This is the inner half of a toy robot's left leg; its outer half meets it at a seam. From seam and hip axis: the hip lever's face lies 8.4 inward, with a slot 9.1 × 2.3 and screw pilots 3.5 above and below. A fixed post, 4.4 wide on a 9 mm radius, enters there; its foot spans 44° about a line 19° above the rear horizontal and must stop the leg at ±10°. The torso leaves 15.5 round the axis. A motor plug of 3.2 × 4.25 passes 9.2 ahead and 1.8 below. The shoe turns 49 below, in a 7.2 bore whose cheek lies 18.9 to 20.8 inward. A 5 mm spring pushes forward with 2 N, 12.5 ahead and 33 below. A link 5 wide and 3 thick runs 8.5 behind, centred on the seam. Three 2.3 mm screws join the halves: two 33 below, 17 ahead and 17 behind, and one 4.5 above, 8 ahead. A glued cap, 15 across with a 4 mm stem, sits 24.9 inward on the shoe's axis. The foot may be pulled with 70 N. 100,000 a year.

As a visible shell with many inner seats, it is moulded in ABS. At the hip, a hub with a 3 mm floor takes the lever's two screws; a key of 9 × 2.2 mm carries the turning load. The hub runs 7.5 mm past the seam, so the outer half can support it.

An arc slot 4.85 mm wide takes the post, and its ends stop the leg. Pulled fore or aft, the foot puts 70 × 49 / 9 = 380 N on a wall 1.6 mm thick: at least 54 MPa under the 4.4 mm post, enough to bruise ABS. That is accepted for an even wall, and needs a test.

Below, a hollow 6.9 mm journal runs in the shoe's cheek. A web with lips holds the spring's end, and a rib 0.2 mm from the link keeps it from buckling.

The model, in build123d:

```python
"""Left leg inner. The seam is x = 0, with the inner side toward -x; the robot faces -y; z = 0 is the floor, 75 under the hip axis."""

import math
from bisect import bisect
from functools import cache
from itertools import accumulate
from build123d import *

WALL, THINNING = 1.6, 0.4  # shells are this thick at their seams, and thinner by so much at their crests
RIB, THIN_RIB = 1.3, 1
DRAFT = 0.6  # degrees, on ribs, bosses and bores
SKIN_DRAFT = 1.5
LIP_HEIGHT, LIP_INSET, REBATE_INSET = 0.8, 0.85, 0.8  # stepped seam of the shells
LEAD_IN = 0.4
FAR = 70  # a feature that runs on to the wall
SCREW_LENGTH = 8
PILOT_D, CLEARANCE_D, BOSS_D, WELL_D, WELL_FLOOR = 1.85, 2.6, 5, 5, 1.6
HIP_Z = 75
ANKLE_Z = 26
HIP_SWING = 10
LEG_ROWS = [(5, 33, 31, 24, 25, 3), (25, 34, 31, 24.4, 25.4, 3), (35, 32, 28, 22.5, 24.5, 2.8), (44, 26, 23, 18.5, 20.5, 2.5), (53, 18, 17, 14.5, 16.5, 2.3), (61, 14.5, 14.5, 13.5, 15, 2.3), (68, 14.4, 14.4, 16, 14.2, 2.4), (89.4, 14.4, 14.4, 16, 13.8, 2.4)]
HIP_CAP_R, HIP_FACE, HIP_LEDGE = 14.4, -8.4, 61
CUFF_EDGE = [(-42, 41), (-31, 38), (-21, 32), (-14, 22), (-9, 10)]
CUFF_HEM = [(-9, 10), (3, 11), (16, 18), (27, 30), (36, 36)]  # behind the ankle
BAND, CUFF_BAND, KNEE_BAND, CAP_BAND = 0.6, 5.5, (47.5, 53.5), 67.5
SHIN_VENTS, SHIN_VENT_SIZE, SHIN_VENT_TILT = [(-19, 42.6), (-17.5, 39)], (6.5, 1.2), 17
SHIN_SCREWS, HIP_SCREW, HIP_SCREW_X = [(-17, 42), (17, 42)], (-8, 79.5), 1.5
ANKLE_D = 7
ANKLE_HOLE = 4
ANKLE_SHOULDER = 21.2
ANKLE_TIP = 16.8
ANKLE_CAP_D = 15
ANKLE_SEATS = (25.9, 24.9)
LINK_OFFSET = (8.5, 3)
LINK_THICK = 3
LINK_WIDTH = 5
LINK_GUIDE_Z = 56
SPRING_D = 5
SPRING_Y = (-12.5, 0)
SPRING_Z = 42
HIP_POST_WIDTH = 4.4
HIP_POST_SPREAD = 22
HIP_KEY = (9, 2.2, 2)
LEVER_SCREW_Z = 3.5
LEG_HUB_FLOOR, LEG_HUB_END, LEG_HUB_SPIGOT = 3, 7.5, 3
PLUG_WINDOW_AT, PLUG_WINDOW = (-9.2, -1.8), (3.7, 4.9)  # passes a two-way Molex PicoBlade plug, 3.2 x 4.25


def slope(degrees):
    return math.tan(math.radians(degrees))


def about(middle, size):
    return middle - size / 2, middle + size / 2


def rod(start, end, d, draft=0):
    """A round bar of diameter d at start, which widens toward end by the draft."""
    way = Vector(end) - Vector(start)
    plane = Plane(start, z_dir=way)
    if draft:
        return Solid.make_cone(d / 2, d / 2 + way.length * slope(draft), way.length, plane)
    return Solid.make_cylinder(d / 2, way.length, plane)


def block(xs, ys, zs, pull=None, draft=DRAFT):
    """A block between the given limits. With a pull axis it is a rib: its tip is the first limit on that axis, and it widens toward the second."""
    spans = (xs, ys, zs)
    if not pull:
        return Solid.make_box(*(abs(b - a) for a, b in spans), Plane([min(s) for s in spans]))
    k = "xyz".index(pull)
    (u0, u1), (v0, v1), grow = sorted(spans[k - 2]), sorted(spans[k - 1]), abs(spans[k][1] - spans[k][0]) * slope(draft)
    ends = [[(h, u, v) for u, v in ((u0 - g, v0 - g), (u1 + g, v0 - g), (u1 + g, v1 + g), (u0 - g, v1 + g))] for h, g in zip(spans[k], (0, grow))]
    tip, root = ([p[-k:] + p[:-k] for p in end] for end in ends)
    sides = [[tip[i - 1], tip[i], root[i], root[i - 1]] for i in range(4)]
    return Solid(Shell([Face(Wire.make_polygon(f)) for f in (tip, root, *sides)])).fix()


def screw_boss(at, way, length=FAR, pilot=SCREW_LENGTH):
    """A boss whose face is at, and which runs along way to its wall; and its pilot hole with a lead-in."""
    at, way = Vector(at), Vector(way)
    hole = rod(at - way, at + way * pilot, PILOT_D, -DRAFT).fuse(rod(at + way * 0.4, at - way * 0.1, PILOT_D - 0.2, 45))
    return rod(at, at + way * length, BOSS_D, DRAFT), hole


def screw_well(at, way, length=FAR, clearance=CLEARANCE_D):
    """A tube whose floor meets a boss at, and which runs along way to its wall; and the well in which the screw's head lies."""
    at, way = Vector(at), Vector(way)
    hole = rod(at + way * WELL_FLOOR, at + way * FAR, WELL_D, DRAFT).fuse(rod(at - way, at + way * 2 * WELL_FLOOR, clearance, 1))
    return rod(at, at + way * length, WELL_D + 2 * RIB, DRAFT), hole


SIDEWAYS = Plane((0, 0, 0), x_dir=(0, 0, 1), z_dir=(1, 0, 0))  # rows rise along z and part outer from inner


def section(x, y0, y1, z0, z1, n, mid, lean, side):
    """The outline across X at x: y0 to y1 wide at height mid, z0 to z1 high. n: 2 is an ellipse, 6 nearly square. side keeps one half."""
    y, half, edges = (y0 + y1) / 2, (y1 - y0) / 2, []
    for high in (z1 - mid, z0 - mid):
        inward = min(lean * abs(high), 0.6 * half)
        turns = [k * math.pi / 400 for k in range(401)]
        rise = [abs(math.sin(t)) ** (2 / n) if 0 < k < 400 else 0 for k, t in enumerate(turns)]
        fine = [Vector(x, y + (half - inward * r) * math.copysign(abs(math.cos(t)) ** (2 / n), math.cos(t)), mid + high * r) for t, r in zip(turns, rise)]
        run = [0, *accumulate((b - a).length for a, b in zip(fine, fine[1:]))]
        spots = [(bisect(run, s := run[-1] * k / 12) - 1, s) for k in range(1, 12)]
        points = [fine[0], *(fine[i] + (fine[i + 1] - fine[i]) * ((s - run[i]) / (run[i + 1] - run[i])) for i, s in spots), fine[-1]]
        ways = [Vector(0, -inward, way * high).normalized() * (run[-1] / 12) for way in (1, -1)]
        edges.append(Edge.make_spline(points, ways, parameters=list(range(13)), scale=False))
    return Wire([edges[side < 0], Edge.make_line((x, y0, mid), (x, y1, mid))] if side else edges)


def rounded(row, depth, how):
    """Rows that close an end over depth: as a "dome", or "flat" with an edge of that radius."""
    x, y0, y1, z0, z1, n, mid = row
    y, rows = (y0 + y1) / 2, []
    for f in (0.15, 0.22, 0.3, 0.4, 0.5, 0.6, 0.7, 0.8, 0.87, 0.93, 0.97, 0.99, 1):
        shrink, edge = (f, 0) if how == "dome" else (1, abs(depth) * (1 - f))
        rows.append((x + depth * (1 - math.sqrt(1 - f * f)), y + (y0 - y) * shrink + edge, y + (y1 - y) * shrink - edge, mid + (z0 - mid) * shrink + edge, mid + (z1 - mid) * shrink - edge, n, mid))
    return rows


def even(rows, count=24):
    """Rows at even steps, on curves that pass through the given ones without overshooting them."""
    steps = [math.hypot(b[0] - a[0], max(abs(v - u) for u, v in zip(a[1:5], b[1:5]))) for a, b in zip(rows, rows[1:])]
    rates = [[(v - u) / h for u, v in zip(a, b)] for a, b, h in zip(rows, rows[1:], steps)]
    slopes = [rates[0], *([2 * p * q / (p + q) if p * q > 0 else 0 for p, q in zip(a, b)] for a, b in zip(rates, rates[1:])), rates[-1]]
    out = []
    for i in range(count):
        s, k = i * sum(steps) / (count - 1), 0
        while k < len(steps) - 1 and s > steps[k]:
            s, k = s - steps[k], k + 1
        t, h = s / steps[k], steps[k]
        out.append([(1 + 2 * t) * (1 - t) ** 2 * a + t * (1 - t) ** 2 * h * p + t * t * (3 - 2 * t) * b + t * t * (t - 1) * h * q for a, b, p, q in zip(rows[k], rows[k + 1], slopes[k], slopes[k + 1])])
    return out


def end_draft(x, way, mid, side):
    """What draft takes off a flat end at x, from which the body lies along way; it leans away from the seam at height mid."""
    heights = (-3 * side, FAR * side) if side else (-FAR, 0, FAR)
    face = [(x + way * (0.03 + slope(DRAFT) * (h * side if side else abs(h))), h) for h in heights]
    corners = [*face, (x - way * 5, heights[-1]), (x - way * 5, heights[0])]
    return Solid.extrude(Face(Wire.make_polygon([(u, -FAR, mid + h) for u, h in corners])), (0, 2 * FAR, 0))


def lofted(rows, start, end, at, inset=0, side=0, past=0):
    """A smooth solid through rows (x, y0, y1, z0, z1, n, mid), inset from its skin. start and end: (depth, how), or None for an open end.
    side: 1 or -1 gives the half above or below mid, which reaches past the seam by that much."""
    around = [(rows[max(k - 1, 0)], rows[min(k + 1, len(rows) - 1)]) for k in range(len(rows))]
    rows = [(r[0], *(r[i] + inset * math.hypot(1, (b[i] - a[i]) / (b[0] - a[0])) * (1 if i % 2 else -1) for i in range(1, 5)), *r[5:]) for r, (a, b) in zip(rows, around)]
    for way, how in ((1, start), (-1, end)):
        first, rest = (rows[0], rows[1:]) if way > 0 else (rows[-1], rows[-2::-1])
        first = (first[0] + way * (inset if how else -inset), *first[1:])
        rows = ((rounded(first, way * (how[0] - inset), how[1]) if how else [first]) + rest)[::way]
    rows = [(*r[:6], r[6] - side * past) for r in even(rows)]
    around = [(rows[max(k - 1, 0)], rows[min(k + 1, len(rows) - 1)]) for k in range(len(rows))]
    steep = [min(math.hypot(1, max(abs(b[1] - a[1]), abs(b[2] - a[2])) / (b[0] - a[0])), 3) for a, b in around]
    body = Solid.make_loft([at * section(*r, slope(SKIN_DRAFT) * s, side) for r, s in zip(rows, steep)])
    for way, how, row in ((1, start, rows[0]), (-1, end, rows[-1])):
        if how:
            body = body.cut(at * end_draft(row[0], way, row[6] + side * past, side)).solid()
    return body


def beyond(seam, side, start):
    """All that lies on that side of the seam, from start outward."""
    return seam * block((-300, 300), (-300, 300), (side * start, side * 150))


def half_shell(skin, seam, side, lip, ribs=()):
    """One half of a hollow body, with a lip or with the rebate for one; ribs and bosses are left standing in its room."""
    with BuildPart() as room:
        if not lip:
            add(skin(REBATE_INSET, side, 0.15))
            add(beyond(seam, side, LIP_HEIGHT + 0.1), mode=Mode.SUBTRACT)
        add(Pos(seam.z_dir * side * THINNING) * skin(WALL, side, LIP_HEIGHT + THINNING + 0.3))
        if ribs:
            add(ribs, mode=Mode.SUBTRACT)
    with BuildPart() as shell:
        add(skin(0, side, 0))
        if lip:
            add(skin(LIP_INSET, side, LIP_HEIGHT))
        add(room.part, mode=Mode.SUBTRACT)
    return shell.part


def hip_arc(spread, width):
    """A slot round the hip axis, through the link's pin and so many degrees to either side of it."""
    radius, angle = math.hypot(*LINK_OFFSET), math.degrees(math.atan2(LINK_OFFSET[1], LINK_OFFSET[0]))
    with BuildSketch() as slot:
        with BuildLine(mode=Mode.PRIVATE) as path:
            CenterArc((0, 0), radius, angle - spread, 2 * spread)
        SlotArc(path.wire(), width)
    return slot.sketch


def plug_window(z):
    """The window through which the motor's finished lead passes, beside the hip axis at height z."""
    with BuildSketch() as window:
        with Locations((PLUG_WINDOW_AT[0], z + PLUG_WINDOW_AT[1])):
            RectangleRounded(*PLUG_WINDOW, 0.6)
    return window.sketch


@cache
def leg_skin(inset=0, side=0, past=0):
    """side 1 is the outer half."""
    rows = [(z, -back, front, -inner, outer, n, 0) for z, front, back, inner, outer, n in LEG_ROWS]
    return lofted(rows, None, (HIP_CAP_R, "dome"), SIDEWAYS, inset, side, past)


def cuff_opening(side, rise=0):
    """All under the edge of the cuff, or under a line that runs above the edge's front part."""
    edge = [(y + rise * k / (len(CUFF_EDGE) - 1), z + rise * (1 - k / (len(CUFF_EDGE) - 1))) for k, (y, z) in enumerate(CUFF_EDGE)]
    with BuildPart() as opening:
        with BuildSketch(Plane((-3 * side, 0, 0.6), x_dir=(0, 1, 0), z_dir=(1, 0, 0))):
            with BuildLine():
                Spline(*edge)
                if rise:
                    Polyline(edge[-1], (edge[-1][0], -5), (edge[0][0], -5), edge[0])
                else:
                    Spline(*CUFF_HEM)
                    Polyline(CUFF_HEM[-1], (CUFF_HEM[-1][0], -5), (edge[0][0], -5), edge[0])
            make_face()
        extrude(amount=FAR / 2, dir=(side, 0, -slope(SKIN_DRAFT)))
    return opening.part


def leg_posts(side):
    """The shin's screws go in from the inner side, the hip's from the outer."""
    shin = [(screw_boss((0, y, z), (1, 0, 0), pilot=12) if side > 0 else screw_well((0, y, z), (-1, 0, 0))) for y, z in SHIN_SCREWS]
    return [*shin, screw_well((HIP_SCREW_X, *HIP_SCREW), (1, 0, 0)) if side > 0 else screw_boss((HIP_SCREW_X, *HIP_SCREW), (-1, 0, 0), pilot=8.3)]


def ankle_socket(side):
    return rod((side * (ANKLE_SEATS[side < 0] + 3), 0, ANKLE_Z), (side * (ANKLE_TIP + 1.3), 0, ANKLE_Z), ANKLE_HOLE + 0.03, -DRAFT)


def hip_flat(inset=0):
    return block((HIP_FACE + inset, -FAR / 2), (-25, 25), (HIP_LEDGE - inset, HIP_Z + 25), "x", 3)


def hip_oval(start, end, width, draft=DRAFT):
    """A bar round both of the hip lever's screws, of that width at x = start, which widens toward end by the draft."""
    with BuildPart() as bar:
        with BuildSketch(Plane.YZ.offset(start)):
            with Locations((0, HIP_Z)):
                SlotCenterToCenter(2 * LEVER_SCREW_Z, width, rotation=90)
        extrude(amount=end - start, taper=-draft)
    return bar.part


def leg_hub():
    """The inner half's hub, which takes the hip lever's screws and reaches across to the outer half; and its key."""
    with BuildPart() as hub:
        add(hip_oval(LEG_HUB_END, HIP_FACE, WELL_D + 2 * RIB - 0.1))
        add(hip_oval(HIP_FACE + LEG_HUB_FLOOR, LEG_HUB_END + 1, WELL_D), mode=Mode.SUBTRACT)
        with BuildSketch(Plane.YZ.offset(HIP_FACE)):
            with Locations((0, HIP_Z)):
                SlotOverall(*HIP_KEY[:2])
        extrude(amount=-HIP_KEY[2], taper=DRAFT)
        chamfer(hub.edges().group_by(Axis.X)[0], LEAD_IN)
    return hub.part


def leg_spigot():
    """The outer half's spigot in the mouth of the hub: a sideways pull on the leg is borne by both halves."""
    tip = LEG_HUB_END - LEG_HUB_SPIGOT
    with BuildPart() as spigot:
        add(hip_oval(tip, FAR / 2, WELL_D + 0.1))
        chamfer(spigot.edges().group_by(Axis.X)[0], 0.3)
        add(hip_oval(tip, FAR / 2, WELL_D - 2 * THIN_RIB, -DRAFT), mode=Mode.SUBTRACT)
    return spigot.part


def spring_seat(side):
    """A web tied to the shin's screw, with lips over, under and beside the end of the ankle spring."""
    face, room, whole = SPRING_Y[0], SPRING_D / 2 + 0.3, (0, side * FAR)
    web, lips = (face - THIN_RIB, face), (face - THIN_RIB / 2, face + 1.8)
    return [
        block(whole, web, about(SPRING_Z, 2 * (room + THIN_RIB)), "x"),
        block(whole, (SHIN_SCREWS[0][0] + BOSS_D / 2 - 0.6, lips[0]), about(SPRING_Z, THIN_RIB + 0.2), "x"),
        block((side * room, side * FAR), lips, about(SPRING_Z, THIN_RIB), "x"),
        *(block(whole, lips, (SPRING_Z + s * room, SPRING_Z + s * (room + THIN_RIB)), "x") for s in (1, -1)),
    ]


def shin_vents():
    with BuildPart() as vents:
        with BuildSketch(Plane.YZ.offset(5)):
            with Locations(*SHIN_VENTS):
                SlotOverall(*SHIN_VENT_SIZE, rotation=SHIN_VENT_TILT)
        extrude(amount=FAR / 2)
        add(leg_skin(0.4, 1, 0.2), mode=Mode.SUBTRACT)
    return vents.part


def leg_half(side):
    seat, posts = ANKLE_SEATS[side < 0], leg_posts(side)
    with BuildPart() as bands:
        add([block((side * 25, -side), (-40, 40), zs, "x", SKIN_DRAFT) for zs in (KNEE_BAND, (CAP_BAND, HIP_Z + 25))])
        add(cuff_opening(side, CUFF_BAND))
        add(leg_skin(-BAND, side), mode=Mode.INTERSECT)
        add(rod((side * seat, 0, ANKLE_Z), (side * (seat - 3.2), 0, ANKLE_Z), ANKLE_CAP_D + 0.4, 3))
        add(leg_skin(0.4, side, 0.2), mode=Mode.SUBTRACT)
    ribs = [post for post, _ in posts] + [rod((side * ANKLE_SHOULDER, 0, ANKLE_Z), (side * FAR, 0, ANKLE_Z), ANKLE_D + 3, DRAFT)]
    ribs += [leg_spigot() if side > 0 else hip_flat(WALL), *spring_seat(side)]
    ribs.append(block((side * (LINK_THICK / 2 + 0.2), side * FAR), about(LINK_OFFSET[0], LINK_WIDTH), about(LINK_GUIDE_Z, RIB), "x"))  # keeps the link on its pins and from buckling
    with BuildPart() as leg:
        add(half_shell(leg_skin, Plane.YZ, side, side > 0, ribs))
        add(bands.part)
        add(rod((side * ANKLE_TIP, 0, ANKLE_Z), (side * (ANKLE_SHOULDER + 1), 0, ANKLE_Z), ANKLE_D - 0.1, DRAFT))
        add([cuff_opening(side), ankle_socket(side)], mode=Mode.SUBTRACT)
        if side > 0:
            add(shin_vents(), mode=Mode.SUBTRACT)
        else:
            add(screw_boss((HIP_SCREW_X, *HIP_SCREW), (-1, 0, 0), 3.5)[0])
            add(hip_flat(), mode=Mode.SUBTRACT)
            add(leg_hub())
            with BuildSketch(Plane.YZ.offset(HIP_FACE - 0.5)):
                with Locations((0, HIP_Z + LEVER_SCREW_Z), (0, HIP_Z - LEVER_SCREW_Z)):
                    Circle(CLEARANCE_D / 2)
                with Locations((0, HIP_Z)):  # its ends stop the hip
                    add(hip_arc(HIP_SWING + HIP_POST_SPREAD - 1.5, HIP_POST_WIDTH + 0.45))
                add(plug_window(HIP_Z))
            extrude(amount=-HIP_FACE - 1.5, mode=Mode.SUBTRACT)
        add([hole for _, hole in posts], mode=Mode.SUBTRACT)
    return leg.part


@cache
def make_left_leg_inner():
    return leg_half(-1)


result = make_left_leg_inner()
```
